When a tile saw is carried, its sliding table must stay parked at the front, and this piece, turned a quarter by a wing lock, blocks it. It sits against the shoulder of the lock's spindle, on a 6 mm square 3.8 mm long with an M4 thread in its end; measured from the spindle's axis, the parked table's front wall hangs down to 34 mm above, with its rear face 2 mm in front of the shoulder, the space behind that wall is free up to 60 mm, but for a screw boss that hangs down to 48 mm above the axis and begins 19 mm to the side away from the rail, and a rail stands 14 mm to one side. Unlocked, the piece points away from the rail and must stay under the table's parts, which pass 24 mm above the axis; it works in water and slurry, must hold 100 N of table weight if the saw is stood on end, and 4,000 are needed a year.

The latch is a flat finger, so it is laser-cut from 4 mm stainless 304 and tumbled, with no bend or machining.

Its tip is 46 mm from the axis, which puts 12 mm of it behind the table's wall. As it turns up, it clears the screw boss, whose nearest corner is 51.6 mm from the axis, by over 5 mm. It is 24 mm wide. Lying flat, it rises only 12 mm above the axis and clears the passing table by about 12 mm. The short end also reaches 12 mm, and its corners are rounded to 10 mm, so they sweep a radius of 12.8 mm and pass the rail at 14 mm.

The square hole is 6.3 mm, an easy fit on the spindle. The plate is 0.2 mm thicker than the square is long, so a screw head clamps the latch and not the spindle's end.

The table pushes across the plate. At the tip, 100 N gives 4.6 N m. Beside the hole, 17.7 x 4 mm of steel is left, with a section modulus of 47 mm³, so the stress is about 98 MPa. That is well below the steel's yield.

CAD program (FreeCAD, mm):

```python
"""Latch."""

import FreeCAD as App
import Part
from FreeCAD import Vector

LATCH_L = 46
LATCH_T = 4
LATCH_SQUARE = 6


def rounded_plate(length, width, corner, radius):
    plate = Part.makeBox(length, width, LATCH_T, corner)
    upright = [e for e in plate.Edges if e.BoundBox.ZLength > LATCH_T / 2]
    return plate.makeFillet(radius, upright)


latch = rounded_plate(LATCH_L + 12, 24, Vector(-12, -12, 0), 10)

side = LATCH_SQUARE + 2 * 0.15
square = rounded_plate(side, side, Vector(-side / 2, -side / 2, 0), 0.5)

result = latch.cut(square)
Part.show(result)
```
